2,000 a year are needed of the crank by which the left closing spring of a circuit breaker turns its 16 mm camshaft, and which also ends the shaft's run. With angles counter-clockwise from the spring pin, as seen from a ratchet that lies against one face, the 10 mm spring pin sits at 20 mm radius, an 8 mm dowel from the ratchet at 17 mm and -45°, and a 20 mm wide tappet meets the crank at 40 mm radius, on a face that lies at 169°; the shaft turns clockwise, and its 6 mm cross hole lies at 72°, 5 mm from the ratchet's face. The spring pulls with up to 597 N, the tappet stops the shaft with about 3 kN, and the spring's coils begin 11.3 mm from the ratchet's face.

The tappet's blow decides the material. I cut the crank from 10 mm wear plate of 450 HB, which is hard as bought and needs no heat treatment that could distort it. The laser cuts the outline, and the eyes for shaft, spring pin and dowel are reamed.

One web joins the spring pin's eye and the dowel's eye to a 30 mm hub. Opposite stands a nose 45 mm long whose leading face lies nearly on a radius, so it meets the tappet squarely. Where the nose leaves the hub it is about 12.5 mm wide: 3 kN × 25 mm / 260 mm³ = 290 MPa, far below the plate's yield. The inside corner under the leading face has a 5 mm radius; behind the nose, on the side that the blow presses, the outline bends in by only 16° and is left sharp.

A 6 mm cross pin through the hub takes the moment to the shaft. The 10 mm plate leaves 2 mm on each side of it, and 1.3 mm to the spring's coils.

The part in CadQuery (millimetres):

```python
"""Spring crank. The left spring's crank, with the nose that the tappet catches.

The shaft's axis is z, and the ratchet lies against the face z = 10. Angles run from +x, so the spring pin lies at -42.4 degrees.
CAMSHAFT, ANCHOR (the spring's fixed end) and INTERLOCK (the pivot that carries the tappet) are places in the breaker's side elevation."""

import math
import cadquery as cq


def polar(radius, angle, about=(0, 0)):
    return (about[0] + radius * math.cos(math.radians(angle)), about[1] + radius * math.sin(math.radians(angle)))


def heading(start, end):
    return math.degrees(math.atan2(end[1] - start[1], end[0] - start[0]))


PIN_D = 8
CRANK_T = 10
CAMSHAFT = (184, 134)
CAMSHAFT_D = 16
TORQUE_PIN_D = 6
THROW = 20
ANCHOR = (297, 31)
CRANK_AT = heading(CAMSHAFT, ANCHOR)
HOOK_D = 10
CRANK_END = 10
HOLD_DOWEL = polar(17, CRANK_AT - 45)
INTERLOCK = (226, 208)
STOP_R, OVERRUN = 40, 4  # the nose meets the tappet at this radius, so many degrees past the spring's dead centre; the tappet's axis runs through INTERLOCK, square to that radius
STOP_AT = heading(CAMSHAFT, INTERLOCK) + math.degrees(math.acos(STOP_R / math.dist(CAMSHAFT, INTERLOCK)))


def lever(*ends):
    """Round ends (centre, radius), counterclockwise, each tied to the next by their outer tangent."""
    following = ends[1:] + ends[:1]
    normals = [
        heading(a, b) - math.degrees(math.acos((ra - rb) / math.dist(a, b)))
        for (a, ra), (b, rb) in zip(ends, following)
    ]
    centre, radius = ends[0]
    outline = cq.Workplane("XY").moveTo(*polar(radius, normals[-1], centre))
    for i, (centre, radius) in enumerate(ends):
        before, after = normals[i - 1], normals[i]
        middle = before + (after - before) % 360 / 2
        next_centre, next_radius = following[i]
        outline = outline.threePointArc(polar(radius, middle, centre), polar(radius, after, centre))
        outline = outline.lineTo(*polar(next_radius, after, next_centre))
    return outline.close()


O = (0, 0)
CAM_PIN_AT = 30

nose = (
    lever(((0, 7.5), 7), ((STOP_R, 5), 5))
    .extrude(CRANK_T)
    .rotate((0, 0, 0), (0, 0, 1), STOP_AT + OVERRUN)
)

# Hole for the cross pin, through the z axis
cross_hole = (
    cq.Workplane(
        cq.Plane(
            origin=(0, 0, CRANK_T / 2),
            xDir=(*polar(1, CAM_PIN_AT + 90), 0),
            normal=(*polar(1, CAM_PIN_AT), 0),
        )
    )
    .circle(TORQUE_PIN_D / 2)
    .extrude(60, both=True)
)

crank = (
    lever((O, 15), (HOLD_DOWEL, 9), (polar(THROW, CRANK_AT), CRANK_END))
    .extrude(CRANK_T)
    .union(nose)
    # the sharp inside corner under the nose, rounded as the cutter leaves it
    .edges("|Z")
    .edges(cq.selectors.NearestToPointSelector((*polar(15, STOP_AT + OVERRUN), CRANK_T / 2)))
    .fillet(5)
    .copyWorkplane(cq.Workplane("XY", origin=(0, 0, CRANK_T)))
    .pushPoints([O])
    .hole(CAMSHAFT_D)
    .pushPoints([polar(THROW, CRANK_AT)])
    .hole(HOOK_D)
    .pushPoints([HOLD_DOWEL])
    .hole(PIN_D)
    .cut(cross_hole)
)

result = crank
```
